Sliding jaw of an air gripper; it carries one finger. Datum: jaw centre at ball-centre height, X outward, Z up.

- Rail below: 15 mm wide, top at Z 3. Two rows of 3 mm balls at Y ±8, each 25 mm long, roll 5 mm either way.
- Finger seat at Z 8: M4 on 20 x 24 mm (X x Y), a 3 mm pin at X 10.
- Drive bar under the -Y leg at Z -2.7, Y -12: M3 screws at X ±4, 3 mm pins at X ±10, 2.2 mm proud.
- End plates: M1.6 screws at (Y, Z) = (±12, 1) and (0, 5.6).
- M5 screws, heads 8.5 mm, lie on the rail's centreline 33 mm from the gripper's middle and must be reachable. Jaw centre: 19.2 to 39.2 mm.
- Load: 197 N outward at Z 28, 440 N if blocked alone, held by the bar at Z -13.
- 3,000 a year, dry hall.

The couple of 197 N over 41 mm, 8.1 N m, or 18 N m from the 440 N on a jaw blocked alone, goes through small balls, so the raceways must be hard. The jaw is milled from 420 flat bar and hardened through. Both raceways are then form-ground from end to end in one holding, which keeps them parallel.

Length follows from the rows: 25 + 10 mm of rolling + 1 spare = 36 mm. A 17 mm channel clears the rail by 1 mm a side and 0.5 mm on top. A shallow recess along the top leaves two lands as the finger's seat.

Holes from above and below nearly meet in the -Y leg. With M4 threads 4 mm deep and pin holes 2.5 mm deep, about 1.3 mm stays between them.

A 10 mm access hole sits 5.5 mm inward. It meets the machine screw with the jaw at 38.5 mm, almost open, and stays clear of the finger's pin.

The model, in CadQuery:

```python
"""Jaw. +X is the outer end; the joint goes under the -Y leg."""

import cadquery as cq
from math import cos, radians, sin, sqrt, tan


class Tapped:
    """A blind thread."""

    def __init__(self, d, pitch, depth, mouth):
        self.d, self.pitch, self.depth, self.mouth = d, pitch, depth, mouth

    @property
    def drill(self):
        return round(self.d - self.pitch, 2)

    @property
    def drilled(self):
        return self.depth + 2 * self.pitch


class Reamed:
    """A blind seat for a pin or ball."""

    def __init__(self, d, drill, depth, mouth):
        self.d, self.drill, self.depth, self.mouth = d, drill, depth, mouth

    @property
    def drilled(self):
        return self.depth + 0.55


HEIGHT = 41
ACCESS_D = 10
BREAK = 0.3  # lead-ins and broken edges
RACE_Z, RACE_Y = 33, 8
BALL_D = 3
RACE_R, CONTACT = 0.52 * BALL_D, 45  # gothic arch: each ball bears on four flanks at this angle
RACE_MOUTH = BALL_D + 2 * BREAK
PRELOAD = 0.001  # across a ball, set by sorting the balls: 4 N a contact, so that a row slips under 11 N
CORNER_R = 0.6
JAW_L, JAW_W, JAW_H, JAW_CHAMFER = 36, 32, 10.7, 0.4
JAW_TOP = HEIGHT - RACE_Z
JAW_FOOT = JAW_TOP - JAW_H
STRADDLE_W, STRADDLE_TOP, STRADDLE_R = 17, 3.5, 1  # the channel over the rail
RECESS_W, RECESS_DEPTH = 15.4, 0.4
MARK_W, MARK_DEPTH, MARK_Z = 0.8, 0.25, 0.2  # datum groove along each side
FINGER_TAP, FINGER_TAPS = Tapped(4, 0.7, 4, 4.4), (20, 24)
FINGER_PIN, FINGER_PIN_X = Reamed(3, 2.8, 2.6, 3.5), 10  # 3 H9, 3 deep from the lands
ACCESS_X = -5.5
PLATE_TOP = JAW_TOP - RECESS_DEPTH
PLATE_SCREWS = [(-12, 1), (0, 5.6), (12, 1)]
PLATE_TAP = Tapped(1.6, 0.35, 3.5, 1.8)
JOINT_Y = 12
JOINT_TAP = Tapped(3, 0.5, 5, 3.4)
JOINT_SCREW_X = 4
PIN_X = 10
PIN_HOLE = Reamed(3.03, 2.8, 2.5, 3.6)
SIDES = (-1, 1)


def point_length(d):
    """Length of a 118 degree drill point."""
    return d / 2 / tan(radians(59))


def blind_holes(places, hole, flat=False):
    """A countersunk thread or reamed seat with the drilling under it, at each place."""
    tip = hole.drilled if flat else hole.drilled + point_length(hole.drill)
    tool = (
        cq.Workplane("XZ")
        .polyline([
            (0, 0),
            (hole.mouth / 2, 0),
            (hole.d / 2, -(hole.mouth - hole.d) / 2),
            (hole.d / 2, -hole.depth),
            (hole.drill / 2, -hole.depth),
            (hole.drill / 2, -hole.drilled),
            (0, -tip),
        ])
        .close()
        .revolve(360, (0, 0), (0, 1))
        .val()
    )
    return places.eachpoint(lambda loc: tool.moved(loc), True)


def race_section(workplane):
    """The room between a rail's and a jaw's raceway: four arcs, each centred beyond the ball's centre from its contact."""
    shift = RACE_R - (BALL_D - PRELOAD) / 2
    across, up = shift * cos(radians(CONTACT)), shift * sin(radians(CONTACT))
    deep, high = sqrt(RACE_R ** 2 - up ** 2) - across, sqrt(RACE_R ** 2 - across ** 2) - up
    return (
        workplane.moveTo(deep, 0)
        .radiusArc((0, -high), RACE_R)
        .radiusArc((-deep, 0), RACE_R)
        .radiusArc((0, high), RACE_R)
        .radiusArc((deep, 0), RACE_R)
        .close()
    )


def cut_raceways(body, length):
    """Both raceways, right through a rail or a jaw, with a lead-in at each end."""
    for side in SIDES:
        body = body.cut(race_section(cq.Workplane("YZ", origin=(0, side * RACE_Y, 0))).extrude(length, both=True))
        for e in SIDES:
            body = body.cut(cq.Workplane(obj=cq.Solid.makeCone(
                RACE_MOUTH / 2, 0, RACE_MOUTH / 2,
                pnt=cq.Vector(e * length / 2, side * RACE_Y, 0), dir=cq.Vector(-e, 0, 0),
            )))
    return body


jaw = (
    cq.Workplane("XY", origin=(0, 0, JAW_FOOT))
    .box(JAW_L, JAW_W, JAW_H, centered=(True, True, False))
    .edges("|Z").fillet(CORNER_R)
    .faces("|Z").edges().chamfer(JAW_CHAMFER)
)
recess = (
    cq.Workplane("YZ")
    .polyline([
        (-RECESS_W / 2, PLATE_TOP),
        (RECESS_W / 2, PLATE_TOP),
        (RECESS_W / 2 + RECESS_DEPTH, JAW_TOP),
        (-RECESS_W / 2 - RECESS_DEPTH, JAW_TOP),
    ])
    .close()
    .extrude(JAW_L, both=True)
)
straddle = (
    cq.Workplane("XY", origin=(0, 0, JAW_FOOT))
    .box(2 * JAW_L, STRADDLE_W, 2 * (STRADDLE_TOP - JAW_FOOT))
    .edges("|X").fillet(STRADDLE_R)
)
marks = (
    cq.Workplane("YZ")
    .pushPoints([(s * JAW_W / 2, MARK_Z) for s in SIDES])
    .rect(2 * MARK_DEPTH, MARK_W)
    .extrude(JAW_L, both=True)
)
jaw = cut_raceways(jaw.cut(recess).cut(straddle).cut(marks), JAW_L)

# Finger mounting and the way to the through bolts
top = cq.Workplane("XY", origin=(0, 0, JAW_TOP))
land = cq.Workplane("XY", origin=(0, 0, PLATE_TOP))
jaw = (
    jaw.cut(blind_holes(top.rarray(*FINGER_TAPS, 2, 2), FINGER_TAP))
    .cut(blind_holes(land.pushPoints([(FINGER_PIN_X, 0)]), FINGER_PIN, flat=True))
    .copyWorkplane(land)
    .pushPoints([(ACCESS_X, 0)])
    .cskHole(ACCESS_D, ACCESS_D + 2 * BREAK, 90, depth=JAW_H)
)

# Fixings of the joint and the stopper plates
foot = cq.Workplane(cq.Plane((0, -JOINT_Y, JAW_FOOT), (1, 0, 0), (0, 0, -1)))
end = cq.Workplane("YZ", origin=(JAW_L / 2, 0, 0))
plate_taps = blind_holes(end.pushPoints(PLATE_SCREWS), PLATE_TAP)
jaw = (
    jaw.cut(blind_holes(foot.pushPoints([(s * JOINT_SCREW_X, 0) for s in SIDES]), JOINT_TAP))
    .cut(blind_holes(foot.pushPoints([(s * PIN_X, 0) for s in SIDES]), PIN_HOLE, flat=True))
    .cut(plate_taps)
    .cut(plate_taps.mirror("YZ"))
)

result = jaw
```
